Each driven wheel of a 75 kg indoor robot hangs on a trailing arm. Design the fixed bearing block that the arm pivots in. Datum: the top of the 3 mm steel floor plate, under the pivot. The pivot axis runs across the robot, 21 mm up. The arm's end is 41 mm wide over its bush flanges, has a 15 mm radius and swings 5.5 degrees each way. The pin is a ground shoulder screw, 12 mm in diameter with a 50 mm shoulder and an M10 end. M6 screws, 8 mm long, come up through the plate on a pattern 18 mm across by 42 mm along. The tyre stands 170 mm behind the pivot and 58 mm outboard, and carries 220 N. When it scrubs sideways with 130 N, each end of the pin pushes about 480 N fore or aft, opposite to the other, and up to 470 N up or down. 80 a year; dry, indoors.

A U of 4 mm mild steel, laser-cut and bent, gives both ears and the base in one piece. The ears stand 42 mm apart, which leaves the arm 1 mm of side play. Their outer faces are 50 mm apart, the length of the pin's shoulder.

Scrubbing loads the ears mostly in their own plane, where they are stiff. The two forces together make about 670 N, and the pin presses on an ear with 670 / (12 × 4) = 14 MPa, which steel carries easily. Bending would spoil the line of two holes cut in the flat, so both 12 mm bores are finished after bending, on one axis.

The base is tapped M6 in four places. Screws from below then need no nuts, for which there is no room: the arm's round end passes 2 mm above the base. The ears end 17 mm above the pin, with rounded corners. Zinc plating protects the steel; bores and threads are masked.

CAD program (build123d, mm):

```python
"""Pivot bracket."""

from build123d import *

FLOOR_Z = 40
FLOOR_T = 3
FLOOR_TOP = FLOOR_Z + FLOOR_T
PIVOT_Z = 64
PIN_D = 12
FORK_GAP, FORK_T, FORK_LENGTH, FORK_BOLTS = 42, 4, 60, (18, 42)
SIDES = (1, -1)


def facing(point, way, across=None):
    """A place at point whose z points along way."""
    return Location(Plane(origin=point, x_dir=across, z_dir=way))


def fourfold(x, y):
    return [(sx * x, sy * y) for sx in SIDES for sy in SIDES]


def grid(dx, dy):
    return fourfold(dx / 2, dy / 2)


def rounded(corners):
    """A polygon from (x, y) or (x, y, radius)."""
    if sum(a[0] * b[1] - b[0] * a[1] for a, b in zip(corners, corners[1:] + corners[:1])) < 0:
        corners = corners[::-1]
    with BuildSketch() as outline:
        Polygon(*[c[:2] for c in corners], align=None)
        for x, y, *radius in corners:
            if radius and radius[0]:
                fillet(outline.vertices().sort_by_distance((x, y, 0))[0], radius[0])
    return outline.sketch


def folded(line, t, r):
    """The section of a strip, t thick about its middle line, bent at an inside radius r."""
    points = [Vector(*p) for p in line]
    ways = [(b - a).normalized() for a, b in zip(points, points[1:])]
    left, right = [], []
    for point, before, after in zip(points, ways[:1] + ways, ways + ways[-1:]):
        mitre = Vector(-before.Y - after.Y, before.X + after.X) * (t / 2 / (1 + before.dot(after)))
        turn = before.cross(after).Z
        radii = (0, 0) if abs(turn) < 1e-6 else (r, r + t) if turn > 0 else (r + t, r)
        left.append((*tuple(point + mitre)[:2], radii[0]))
        right.append((*tuple(point - mitre)[:2], radii[1]))
    return rounded(right + left[::-1])


leg, pin_z = (FORK_GAP + FORK_T) / 2, PIVOT_Z - FLOOR_TOP
top, half = pin_z + 17, FORK_LENGTH / 2
ear = [(half, -1, 0), (half, 22, 6), (13, top, 14)]
with BuildPart() as bracket:
    extrude(Plane.XZ * folded([(-leg, top), (-leg, FORK_T / 2), (leg, FORK_T / 2), (leg, top)], FORK_T, FORK_T), half, both=True)
    extrude(Plane.YZ * rounded(ear + [(-y, z, r) for y, z, r in ear[::-1]]), FORK_GAP, both=True, mode=Mode.INTERSECT)
    with Locations(facing((0, 0, pin_z), (1, 0, 0))):
        Hole(PIN_D / 2)
    with Locations(grid(*FORK_BOLTS)):
        Hole(3)

result = bracket.part
```
